Design the rear cap of a robot joint. It covers the drive electronics, and comes off whenever a technician reaches the wiring or frees the brake.

Datum: the joint's axis, with heights from the joint's centre and angles from the side where the arm leaves.
- The housing is 120 mm across. Its rear rim slopes by 15°, highest at 0°, and crosses the axis at 48 mm.
- A closed-cell foam gasket lies on the rim, 3 mm thick when free and 2 mm when fitted.
- Three posts with M3 threads end at 77.6 mm, on a 100 mm circle at 60°, 180° and 300°.
- Boards and wires fill a 108 mm circle up to 77 mm.
- Expect knocks in transport and from tools, dust and splashes (IP54).
- Volume: 6,000 a year.

At 6,000 a year a moulded cap is the natural choice, and PC-ABS takes knocks well. The wall is 2.5 mm, with 1° of draft on the drum and a 7 mm round at its top edge.

The lower edge follows the 15° rim at a distance of 2 mm, the gasket's fitted thickness. A bead round this edge reaches 1.2 mm past the housing's rim, so a splash does not strike the foam directly. Its draft leaves 0.2 mm of play at 0° and 0.6 mm at 180°. That guides the cap on; the screws centre it, with 0.2 mm of play all round in their 3.4 mm holes.

Three inner bosses, 17 mm across, stand on the posts. They stop the cap at the right height, so the screws cannot crush the gasket. Each screw sits in a 7.4 mm well with a 2.5 mm floor, which keeps its head below the surface. A nylon washer under the head, 7 mm across and 0.5 mm thick, seals the screw's hole against splashes.

The roof's inside is at 81.7 mm, clear of the wires. Outside it carries a crown 0.8 mm high with 17 shallow grooves.

The model, in CadQuery:

```python
"""Large cap."""

import math
import cadquery as cq

CLEARANCE = {2: 2.2, 2.5: 2.9, 3: 3.4, 4: 4.5, 5: 5.5, 6: 6.6, 8: 9}

barrel = 120  # housing diameter
rim = 48  # z at which the slanted rear rim crosses the axis
top = 85  # z of the cap's face
cap_wall = 2.5
cap_round = 7
bearing = (25, 37, 7, 28.8)  # bore, outside, width, outside of the inner ring
support = 25  # z of the motor support's seat
post_pcd = 100  # standoffs and support screws
cap_post = 15

SLANT = 15
GASKET_GAP = 2
SKIRT, ROOF = 3.2, 1.5  # the bead, below and above the gasket's seat
CAP_WELL = 7.4
BEAD = 1.4
CROWN = 0.8
GROOVE_PITCH, GROOVE_WIDTH, GROOVE_DEPTH, GROOVE_ANGLE = 5, 2.5, 0.6, 45
SHOULDER = 1
PCB = 1.6
BOARD_POST, POST_THREAD, POST_ANGLE = 28, 3, 60

deck = support + bearing[2] + SHOULDER
board = deck + BOARD_POST


def tan(angle):
    return math.tan(math.radians(angle))


def drum(low, low_d, high, high_d):
    """A drafted drum about the z axis."""
    return (
        cq.Workplane("XZ")
        .polyline([(0, low), (low_d / 2, low), (high_d / 2, high), (0, high)])
        .close()
        .revolve(360, (0, 0, 0), (0, 1, 0))
    )


def post_holes(d, height):
    return (
        cq.Workplane("XY", origin=(0, 0, height))
        .polarArray(post_pcd / 2, POST_ANGLE, 360, 3)
        .circle(d / 2)
    )


def rim_slab(start, end):
    """The space between two planes that lie along the slanted rim."""
    rim_plane = cq.Plane(origin=(0, 0, rim), xDir=(1, 0, tan(SLANT)), normal=(-tan(SLANT), 0, 1))
    return cq.Workplane(rim_plane).workplane(offset=start).rect(3 * barrel, 3 * barrel).extrude(end - start)


def cap_body(wall):
    """The cap's drafted drum, or with a wall the room inside it."""
    low, high = rim - barrel / 2 * tan(SLANT) - 4, top - CROWN - wall
    d = barrel + 0.4 - 2 * wall
    body = drum(low, d, high, d - 2 * (high - low) * tan(1))
    return body.faces(">Z").edges().fillet(cap_round - wall)


def slanted_band(d, start, end):
    """A drafted drum, d across at the rim's middle, between two planes that lie along the slanted rim."""
    reach = barrel / 4
    draft = 2 * reach * tan(0.6)
    return drum(rim - reach, d + draft, rim + reach, d - draft).intersect(rim_slab(start, end))


seat, crown = board + PCB + cap_post, post_pcd - 9

room = cap_body(cap_wall).cut(
    post_holes(barrel - post_pcd - 3, seat).extrude(top - seat, taper=-2)
)

field = crown / 2 - 3
rows = int(field // GROOVE_PITCH)
grooves = cq.Workplane("XY", origin=(0, 0, top)).transformed(rotate=(0, 0, GROOVE_ANGLE))
for row in range(-rows, rows + 1):
    y = row * GROOVE_PITCH
    grooves = grooves.pushPoints([(0, y)]).slot2D(2 * math.sqrt(field**2 - y**2), GROOVE_WIDTH)
grooves = grooves.extrude(-GROOVE_DEPTH, taper=15)

result = (
    cap_body(0)
    .intersect(rim_slab(0, barrel))
    .union(slanted_band(barrel + 2 * BEAD + 0.4, GASKET_GAP - SKIRT, GASKET_GAP + ROOF))
    .cut(room)
    .cut(slanted_band(barrel + 0.8, -2 * SKIRT, GASKET_GAP))
    .union(cq.Workplane("XY", origin=(0, 0, top - CROWN)).circle(crown / 2).extrude(CROWN, taper=45))
    .cut(post_holes(CAP_WELL, seat + cap_wall).extrude(top - seat, taper=-2))
    .cut(post_holes(CLEARANCE[POST_THREAD], seat).extrude(cap_wall))
    .cut(grooves)
)
```
